Carries the battery under a small quadcopter and hangs from four posts. Heights in mm from the posts' lower ends; x, y from the craft's centre, y to the tail.

- Posts at (±12.4, -48.3) and (±10.7, 48.9), each with an M2 screw from below.
- The frame's underside is 1.5 above and moves 1.0 up and down against the posts.
- Under the frame, and moving with it: screw heads 3.5 wide and 1.3 high at (±18, 0) and (0, ±18), damper heads 5 wide and 1.3 high at (±16.3, ±28.2), and a cable tie 0.6 thick at y 39.3, 10.6 across and 2 along the craft.
- Pack: up to 29 wide, 75 long and 75 g, strapped underneath. Strap 10 wide, 0.8 thick, passing over the plate at y 0.
- A soft sole under each end, held by two pegs at x ±4.5 on the line of the posts: 2.6 thick, with 3.4 barbs 0.9 above their root and tips 1.9 above it.
- A button at (0, -28) is pressed from below.
- Pack load at full thrust: 2.3 N.
- 3,000 a year.

There is only 1.5 mm under the frame, and 1.0 of it is travel, so everything on top must stay low. I rout the plate from 1.5 mm 7075-T6.

A bed 0.3 mm deep takes the strap, which then stands 0.5 mm proud and leaves exactly the 1.0 mm. The pegs' barbs sit in 4 mm seats, 0.6 mm deep, for the same reason.

At the strap the plate is 29 mm wide, like the widest pack, so the strap pulls straight up. Small shoulders beside it keep the strap from wandering along the plate. Towards the ends the plate is 18 mm wide with four windows, and one of them gives access to the button. Three of them also take what hangs from the frame: at full travel the screw heads at (0, ±18) dip 0.8 mm into them, and the tie 0.1 mm.

Beside the windows two 3.5 mm rails remain. With 2.3 N in the middle they see about 15 MPa and the plate sags some 0.2 mm, away from the frame. Rounded cross bars at the ends meet the posts.

The part in CadQuery (millimetres):

```python
"""Battery plate. z = 0 is its underside; the posts' lower ends are at z = 1.5."""

import cadquery as cq

M2_CLEAR = 2.2
FRAME_BLEND = 1.3
WINDOW_R = 2.5
POSTS = [(12.4, -48.3), (10.7, 48.9)]
PLATE_T, PLATE_EAR_D, PLATE_X = 1.5, 7.0, 9.0
PLATE_WINDOWS = [(-22.5, 11, 16), (-38.5, 11, 9), (21, 11, 13), (37.5, 11, 14)]  # y, width, length
STRAP_X = 14.5
STRAP_BED = (11.2, 0.3)
PLATE_WING = [(PLATE_X, -17, 3), (STRAP_X + 1.5, -9.6, 1.3), (STRAP_X + 1.5, -7.4, 1), (STRAP_X, -5.9, 1.3)]
PEG_X = 4.5
PEG_D = 2.6
PEG_NECK = 0.9
PEG_SEAT_D = 4.0


def flipped(points):
    return [(-p[0], *p[1:]) for p in points]


def both_sides(points):
    return points + flipped(points)[::-1]


def round_corner(body, x, y, radius):
    """Rounds the plate's upright edge at (x, y)."""
    return body.edges(cq.selectors.NearestToPointSelector((x, y, PLATE_T / 2))).fillet(radius)


def plate_end(x, y):
    """The battery plate's cross bar under one pair of posts."""
    return cq.Workplane("XY", origin=(0, y, 0)).slot2D(2 * x + PLATE_EAR_D, PLATE_EAR_D).extrude(PLATE_T)


def make_battery_plate():
    wing = PLATE_WING + [(x, -y, r) for x, y, r in PLATE_WING[::-1]]
    side = [(PLATE_X, POSTS[0][1]), *[(x, y) for x, y, _ in wing], (PLATE_X, POSTS[1][1])]
    plate = cq.Workplane("XY").polyline(both_sides(side)).close().extrude(PLATE_T)
    for x, y, radius in both_sides(wing):
        plate = round_corner(plate, x, y, radius)

    for x, y in POSTS:
        plate = plate.union(plate_end(x, y))
    for _, y in POSTS:
        inner_y = y + PLATE_EAR_D / 2 if y < 0 else y - PLATE_EAR_D / 2
        for x in (PLATE_X, -PLATE_X):
            plate = round_corner(plate, x, inner_y, FRAME_BLEND)

    for y, width, length in PLATE_WINDOWS:
        window = (
            cq.Workplane("XY", origin=(0, y, 0))
            .rect(width, length)
            .extrude(PLATE_T)
            .edges("|Z")
            .fillet(WINDOW_R)
        )
        plate = plate.cut(window)

    bed_width, bed_depth = STRAP_BED
    bed = cq.Workplane("XY", origin=(0, 0, PLATE_T)).rect(3 * STRAP_X, bed_width).extrude(-bed_depth)
    plate = plate.cut(bed)

    top = cq.Workplane("XY", origin=(0, 0, PLATE_T))
    return (
        plate.copyWorkplane(top)
        .pushPoints([(s * x, y) for x, y in POSTS for s in (1, -1)])
        .hole(M2_CLEAR)
        .copyWorkplane(top)
        .pushPoints([(s * PEG_X, y) for _, y in POSTS for s in (1, -1)])
        .cboreHole(PEG_D, PEG_SEAT_D, PLATE_T - PEG_NECK)
    )


result = make_battery_plate()
```
